At the end of a robot's forearm, this hollow pinion takes the drive from a tube, turns it through 90° into an equal mitre gear of 26 teeth, module 2, and houses the bearings of a second pinion inside it. Measured from the apex, its own bearings of 35 × 47 × 7 lie at 36 to 43 and 113 to 120 mm, the inner ones of 15 × 28 × 7 at 26 to 33 and 57 to 64 mm. The tube enters from the far end, is 27.96 mm thick up to 109 mm, and has a spline of 25 teeth, module 1, 20°, at 67 to 86 mm, which must slide as the forearm warms. All must pass a 56 mm bore; peak torque is 11 N m, in grease, for 2,000 robots a year.

The pinion is a long sleeve, because its two bearings must stand well apart to steady the overhung teeth. One ground diameter of 35.01 mm serves both, and a 39 mm shoulder at 36 mm meets the front bearing's inner ring.

The mitre teeth have a 7 mm face and are 54.3 mm across at the heel, so they pass the 56 mm bore.

Inside, 28 mm seats take the small bearings up to 64 mm. The spline socket follows from 64 to 86 mm, longer than the tube's teeth, with 3 mm free before the tube's end in case the tube warms first. Behind it the bore opens to 28 mm again, and the tube's shank enters with 0.03 mm of clearance. The spline's roots are 27.4 mm across, so a broach passes straight through without touching the seats.

16MnCr5 is turned, milled for the teeth, broached, case-hardened against wear in teeth and spline, and ground on its seats.

The part in CadQuery (millimetres):

```python
"""J5 mitre pinion."""

from math import acos, cos, degrees, pi, radians, sin, sqrt, tan
import cadquery as cq

BACKLASH = 0.02  # added to the width of each gap in the spline's socket, in modules
PRESS = 0.012
MITRE_MODULE, MITRE_TIP, MITRE_ROOT = 2, 1.6, 2.1
MITRE_PLAY, MITRE_RELIEF = 0.03, 0.06  # off each tooth, and more at tip and root; the pairs are lapped after hardening, which is no step of its own
MITRE_TEETH, MITRE_FACE = 26, 7
EDGE = 0.3
COUPLING_MODULE, COUPLING_TEETH = 1, 25  # a sliding involute spline of 20 degrees
COUPLING_BORE = 23.5  # of the socket, before it is broached
J5_PINION_BEARINGS = (36, 113)

# steps of (diameter, up to z)
INSIDE = [(28 - PRESS, 64), (COUPLING_BORE, 86), (28 - PRESS, 120)]
HUB = [(39, J5_PINION_BEARINGS[0]), (35 + PRESS, 120)]


def polar(radius, angle):
    return radius * cos(radians(angle)), radius * sin(radians(angle))


def contour(start, steps, inner=False):
    """One side of a turned piece as (radius, z), with its outer corners chamfered."""
    way = -1 if inner else 1
    points, z = [], start
    for k, (d, end) in enumerate(steps):
        r = d / 2
        broken = [not 0 <= j < len(steps) or way * (d - steps[j][0]) > 3 * EDGE for j in (k - 1, k + 1)]
        points += [(r - way * EDGE, z), (r, z + EDGE)] if broken[0] else [(r, z)]
        points += [(r, end - EDGE), (r - way * EDGE, end)] if broken[1] else [(r, end)]
        z = end
    return points


def half_tooth(module, teeth, radius, play):
    """Half the angle that an involute tooth of 20 degrees spans at a radius."""
    base = module * teeth / 2 * cos(radians(20))
    roll = acos(min(base / radius, 1))
    return degrees((pi / 2 - play / module) / teeth + tan(radians(20)) - radians(20) - tan(roll) + roll)


def socket_corners():
    """The section of a coupling's broach."""
    m, n, low = COUPLING_MODULE, COUPLING_TEETH, COUPLING_BORE / 2
    radii = [low + (m * (n / 2 + 1.2) - low) * k / 3 for k in range(4)]
    flank = [(r - 0.1 * (r == low), half_tooth(m, n, r, -BACKLASH * m)) for r in radii]
    return [polar(r, 360 * k / n + side * half) for k in range(n) for side in (-1, 1) for r, half in flank[::-side]]


def on_cone(height, across=0, share=1):
    """A point so high above the pitch cone at the heel, drawn toward the apex to a share of its distance."""
    pitch = MITRE_MODULE * MITRE_TEETH / 2
    return cq.Vector(pitch + height / sqrt(2), across, pitch - height / sqrt(2)) * share


def mitre_outline(toe):
    """The blank's outside as (radius, z), from its front face to the end of its hub."""
    under_root = -MITRE_ROOT - 0.3
    cone = [on_cone(height, 0, share) for height, share in ((under_root, toe), (MITRE_TIP, toe), (MITRE_TIP, 1), (under_root - 2, 1))]
    hub = contour(cone[-1].z, HUB)
    return [*((p.x, p.z) for p in cone), (hub[1][0], cone[-1].z), *hub[2:]]


def mitre_gap(height):
    """Half the width of a tooth gap at the heel."""
    distance, teeth = on_cone(0).Length, MITRE_TEETH * sqrt(2)
    flank, play = (distance + height) / cos(pi / 2 / teeth), MITRE_PLAY + MITRE_RELIEF * (height / MITRE_TIP) ** 2
    return (distance + height) * tan(radians(180 / teeth - half_tooth(MITRE_MODULE, teeth, flank, play)))


toe_share = 1 - MITRE_FACE / on_cone(0).Length
blank = mitre_outline(toe_share)
start, end = blank[0][1], blank[-1][1]
bore = contour(start, INSIDE, inner=True)

heights = [0.6 - MITRE_ROOT + (MITRE_ROOT + MITRE_TIP) * k / 6 for k in range(7)]
sections = []
for share in (toe_share - 0.03, 1.05):
    one, other = ([on_cone(h, side * mitre_gap(h), share) for h in heights] for side in (1, -1))
    sections.append(cq.Wire.assembleEdges([
        cq.Edge.makeSpline(one),
        cq.Edge.makeLine(one[-1], other[-1]),
        cq.Edge.makeSpline(other[::-1]),
        cq.Edge.makeThreePointArc(other[0], on_cone(-MITRE_ROOT, 0, share), one[0]),
    ]))
gap = cq.Solid.makeLoft(sections, True)
gaps = (
    cq.Workplane("XY")
    .polarArray(0, 180 / MITRE_TEETH, 360, MITRE_TEETH)
    .eachpoint(lambda location: gap.moved(location))
)

socket = cq.Workplane("XY", origin=(0, 0, start)).polyline(socket_corners()).close().extrude(end - start)

result = (
    cq.Workplane("XZ")
    .polyline([*blank, *reversed(bore)])
    .close()
    .revolve(360, (0, 0, 0), (0, 1, 0))
    .cut(gaps)
    .cut(socket)
)
```
